- Covers the cut end of a robot's rubber bumper and keeps it from peeling off when the robot scrapes along a wall. The same part should serve left and right.
- Datum: a 4.5 hole for an M4 button-head screw, 7.6 across the head, in the flat outer face of the shell.
- The bumper comes from the front and ends 16 ahead of the hole. It is 30 high, centred on the hole, and stands 12 out from the shell.
- The shell ends 13.5 behind the hole, at a seam.
- On one side a 2.5 mm cable goes into the shell through a hole 12 ahead of the screw.
- Scrapes and knocks at walking pace.
- 2,000 a year.

Since the bumper is centred on the screw, a cap that is symmetric above and below it fits both sides, and one mould does.

It is a hollow ABS shell with 2 mm walls, 34.8 high and standing out 14.2, open toward the bumper. It reaches 6 over the bumper's end, with 0.4 clearance above and below at the foot, so it holds the rubber down without pinching it. The hollow leaves the cable its way on the side that has one. At the rear the cap stops at the seam.

One screw holds it. A thin roof would crack under the head, so the head sits at the bottom of a 9.6 well, on a seat 3 thick that stands on the shell: metal pulls on solid plastic, and no screw head protrudes to catch a wall. The roof's side and rear edges have a 5 mm radius for the same reason. The front edge leads along the wall and stands 2.2 proud of the bumper: square, it would catch on a door frame, so it is rounded outside with a 1.5 mm radius. A radius of 2 would leave the 2 mm wall a sharp edge. About 0.6 under the round stays upright. A frame's edge that is itself rounded by 2 meets the round low, where it is only 22 degrees off upright: it slides up if friction is under tan 22 = 0.4 and the rubber isn't pressed in. A sharp edge, or one that presses the rubber in by 1, can still catch there. The walls have 1 degree of draft, and the gate is at the rear edge.

CAD program (CadQuery, mm):

```python
"""End cap."""

import math
import cadquery as cq

SEAM = 1
DRAFT = 1
NOSE_SEAM_X = -474
BUMPER_H = 30
BUMPER_T = 12
END_CAP_X, END_CAP_SCREW_X, END_CAP_WALL, END_CAP_SEAT = -510, -488, 2, 3
END_CAP_LEAD_R = 1.5  # outside the front edge, which leads along the wall

half, top, front = BUMPER_H / 2 + END_CAP_WALL + 0.4, BUMPER_T + END_CAP_WALL + 0.2, END_CAP_X - END_CAP_SCREW_X
back = NOSE_SEAM_X - SEAM / 2 - END_CAP_SCREW_X


def tan(angle):
    return math.tan(math.radians(angle))


def outline(inset, height):
    """The rounded outline moved inward, at a height."""
    return (
        cq.Sketch()
        .rect(2 * (half - inset), back - 2 * front - 2 * inset)
        .vertices()
        .fillet(6 - inset)
        .moved(cq.Location(cq.Vector(0, 0, height)))
    )


def end_cap_body(depth):
    """About its screw; it runs on past the front."""
    levels = [outline(depth + h * tan(DRAFT), h) for h in (-depth, top - depth)]
    seat = END_CAP_SEAT * (1 - depth / END_CAP_WALL)
    length, r = top + 1 - seat, 9.6 / 2 + depth
    pocket = cq.Solid.makeCone(r - length * tan(DRAFT), r, length, cq.Vector(0, 0, seat), cq.Vector(0, 0, 1))
    return (
        cq.Workplane("XY", origin=(0, (2 * front + back) / 2, 0))
        .placeSketch(*levels)
        .loft(ruled=True)
        .edges(">Z")
        .fillet(5 - depth)
        .cut(cq.Workplane(obj=pocket))
    )


# everything ahead of the front, which leans back by 3 degrees
ahead = (
    cq.Workplane("YZ")
    .polyline([
        (front - tan(3), -1),
        (front + (top + 1) * tan(3), top + 1),
        (3 * front, top + 1),
        (3 * front, -1),
    ])
    .close()
    .extrude(BUMPER_H, both=True)
)

cap = end_cap_body(0).cut(ahead)
cap = cap.faces("<Y").edges("not <Z").fillet(END_CAP_LEAD_R)  # all round the front but at the foot
cap = cap.cut(end_cap_body(END_CAP_WALL))
cap = cap.cut(cq.Workplane("XY").circle(4.5 / 2).extrude(END_CAP_SEAT))

result = cap
```
